- Closes the opening over a belt pulley in the side of a robot's aluminium forearm; comes off to change the belt.
- Datum: pulley axis, at the floor of a milled recess; x points away from the elbow.
- Opening: 164 mm diameter around the axis, narrowing to a 45 mm radius about x = −74.
- Recess: 3.8 mm deep; outline 97.5 mm radius around the axis, drawn by tangents to 62.5 mm about x = −74.
- Five M5 threads in the recess floor: three 88 mm from the axis, at 0 and ±73° from x, and two at x = −116, y = ±32.
- A rubber gasket 1 mm thick lies underneath, to be squeezed by a fifth.
- Pulley and belt stop 8.7 mm below the recess floor.
- The arm reaches into dies, so nothing may stand out by more than 1 mm.
- Oil mist and dust; weight counts.
- 200 a year.

The recess leaves 3.8 mm. The squeezed gasket takes 0.8, so 3 mm sheet comes out flush with the forearm. Aluminium keeps it light, and since the underside lies 9.5 mm from the moving parts, a dent will not reach them.

The outline follows the recess with 0.5 mm of play all round: 97 mm radius at the pulley and 62 at the narrow end.

Five M5 countersunk screws run along the rim, three at 88 mm from the axis and two at the narrow end. A full countersink would leave a knife edge of 0.15 mm in 3 mm sheet. It is cut 1 mm smaller in diameter, which leaves a 0.65 mm land and lets the heads stand 0.5 mm proud, within the limit.

The blank is laser-cut; the holes are drilled and countersunk in a jig, so that the heads seat evenly. It is then tumbled and painted.

The model, in CadQuery:

```python
"""Belt cover. The origin lies on the pulley axis at the cover's underside, 0.8 mm above the recess floor; z points outward."""

import math
import cadquery as cq


def polar(r, angle, about=(0, 0)):
    return about[0] + r * math.cos(math.radians(angle)), about[1] + r * math.sin(math.radians(angle))


CLEAR = {3: 3.4, 4: 4.5, 5: 5.5, 6: 6.6, 8: 9, 10: 11, 12: 13.5, 16: 17.5, 24: 26}
SUNK_HEAD = {5: 11.2, 6: 13.44}  # ISO 10642

COVER_T = 3
COVER_R = 97
COVER_TAIL = 74
COVER_TAIL_R = 62
COVER_SCREWS = [polar(88, a) for a in (-73, 0, 73)] + [(-116, y) for y in (-32, 32)]


def egg(r, tail, tail_r):
    """A circle at the origin and a smaller one at x = tail, joined by their tangents."""
    a, way = math.degrees(math.acos((r - tail_r) / abs(tail))), 0 if tail > 0 else 180
    head = [polar(r, way + k) for k in (a, 180, -a)]
    end = [polar(tail_r, way + k, (tail, 0)) for k in (-a, 0, a)]
    return (
        cq.Workplane("XY")
        .moveTo(*head[0])
        .threePointArc(head[1], head[2])
        .lineTo(*end[0])
        .threePointArc(end[1], end[2])
        .close()
    )


result = (
    egg(COVER_R, -COVER_TAIL, COVER_TAIL_R)
    .extrude(COVER_T)
    .faces(">Z")
    .workplane(origin=(0, 0, COVER_T))
    .pushPoints(COVER_SCREWS)
    .cskHole(CLEAR[5], SUNK_HEAD[5] - 1, 90)
)
```
